This part joins the rear right arm's hinge root to the welded body ring of a spraying drone. 600 a year.

Datum: the side beam's outer face, at its underside, amidships. The beam is 30 mm high, and a cross beam meets its other face between 100 and 116 mm aft. The arm's axis has its origin 50 mm outboard, 146 aft and 51 up, and points 42 degrees aft of sideways.

From that origin, u runs out along the arm and v toward the side it folds to, forward. The root's flat underside is 15 mm below the axis and rises 4 degrees toward +v; v leans with it, and its holes are square to it. It takes M5 bolts from above at (-43, 13), (-27, 14.5) and (-27, -14.5), and 4 mm dowels at (-35, 15.5) and (-26.5, -7). A 3 mm plastic floor lies on the beam's top. Outboard of the beam its underside can be recessed for this part, and it can be opened under the root.

The rotor lifts 150 N at u = 480. The folded front arm, a 35 mm tube, passes 90 mm outboard.

The root must sit on metal, because plastic under the bolts would creep and let the arm droop. So the top follows the 4 degree lean, and a pad stands 4 mm above it, through the opening in the floor.

Lift tips the root about its inner end: 150 N x 530 mm is 80 N m, or about 1.7 kN in each of the two outer bolts. They get 10 to 12 mm of thread under the pad. The two dowel holes are 0.03 mm under size for a press fit and aim the arm.

The block is milled from 6061-T6, which welds to the beam and can be aged with it. It meets the beam over 49 mm, beginning level with the cross beam, so the moment passes straight across the body.

Below the threads only 2.5 mm walls remain. That pocket opens downward, so one cutter clears it and water runs out. The outline stays within 50 mm of the beam, clear of the folded front tube.

The part in CadQuery (millimetres):

```python
"""Rear right outrigger. Its top leans with the hinge pin, and its pocket opens downward.

x runs outboard, y forward and z up, from the drone's centre line at ground level; the brief's datum is at (108, 0, 361).
"""

import math
import cadquery as cq

REAR_Z = 412  # arm axis: the front arms fold under the rear ones
ROOT_X = 158
ROOT_Y = 146
ARM_ANGLE = 42
ROOT_ROLL, ROOT_LIFT = 4, 2  # the rear pins lean: those arms rise as they fold, and past the top their weight keeps them shut
FRAME_DROP = 19
REAR_BASE = REAR_Z - FRAME_DROP - ROOT_LIFT
BEAM_X = 98
BEAM_W = 20
BEAM_H = 30
CROSS_Y = 108
CROSS_W = 15
OUTRIGGER_END = -21
OUTRIGGER_SIDES = (22, -24)
OUTRIGGER_RIM = 2.5
OUTRIGGER_FLOOR = 11
OUTRIGGER_R = 4.5
BEAM_LOW = REAR_BASE - BEAM_H
BEAM_OUT = BEAM_X + BEAM_W / 2
ROOT_H = 30
ROOT_BOLTS = [(-43, 13), (-27, 14.5), (-27, -14.5)]
ROOT_DOWELS = [(-35, 15.5), (-26.5, -7)]
ROOT_PAD = [(-21.5, -20), (-21.5, 20), (-43, 20), (-50, 13), (-50, -2), (-33, -20)]
DOWEL_D = 4
PRESS = 0.03
PIN_HOLE = DOWEL_D - PRESS


def ear(x, y):
    """A point beside the rear right hinge, in plan."""
    a = math.radians(ARM_ANGLE)
    return (
        ROOT_X + x * math.cos(a) + y * math.sin(a),
        -ROOT_Y - x * math.sin(a) + y * math.cos(a),
    )


CROSS_IN = -(CROSS_Y - CROSS_W / 2)
OUTRIGGER_NEAR, OUTRIGGER_FAR = [ear(OUTRIGGER_END, y) for y in OUTRIGGER_SIDES]
OUTRIGGER = [
    (BEAM_OUT, CROSS_IN),
    (OUTRIGGER_NEAR[0] - (CROSS_IN - OUTRIGGER_NEAR[1]) / math.tan(math.radians(ARM_ANGLE)), CROSS_IN),
    OUTRIGGER_NEAR,
    OUTRIGGER_FAR,
    (BEAM_OUT, OUTRIGGER_FAR[1]),
]
POCKET_Z = REAR_Z - ROOT_H / 2 - OUTRIGGER_FLOOR

# z runs up the hinge pin
seat = cq.Workplane(
    cq.Plane(
        cq.Location((ROOT_X, -ROOT_Y, REAR_Z), (0, 0, 1), -ARM_ANGLE)
        * cq.Location((0, 0, 0), (1, 0, 0), ROOT_ROLL)
    )
)

# All that lies over a plane square to the hinge pin
over_seat = seat.workplane(offset=-FRAME_DROP).center(-30, 0).rect(120, 120).extrude(FRAME_DROP + 120)

# The pad that the rear root stands on
root_pad = seat.workplane(offset=-FRAME_DROP).polyline(ROOT_PAD).close().extrude(FRAME_DROP - ROOT_H / 2)

outrigger_pocket = (
    cq.Workplane("XY", origin=(0, 0, POCKET_Z - BEAM_H))
    .polyline(OUTRIGGER)
    .close()
    .offset2D(-OUTRIGGER_RIM, "intersection")
    .extrude(BEAM_H)
    .edges("|Z")
    .fillet(OUTRIGGER_R)
)

holes = seat.workplane(offset=1 - ROOT_H / 2)
bolts = holes.pushPoints(ROOT_BOLTS).circle(5 / 2).extrude(-(OUTRIGGER_FLOOR + 4))
dowels = holes.pushPoints(ROOT_DOWELS).circle(PIN_HOLE / 2).extrude(-(OUTRIGGER_FLOOR + 4))

result = (
    cq.Workplane("XY", origin=(0, 0, BEAM_LOW))
    .polyline(OUTRIGGER)
    .close()
    .extrude(REAR_Z - BEAM_LOW)
    .cut(over_seat)
    .union(root_pad)
    .cut(outrigger_pocket)
    .cut(bolts)
    .cut(dowels)
)
```
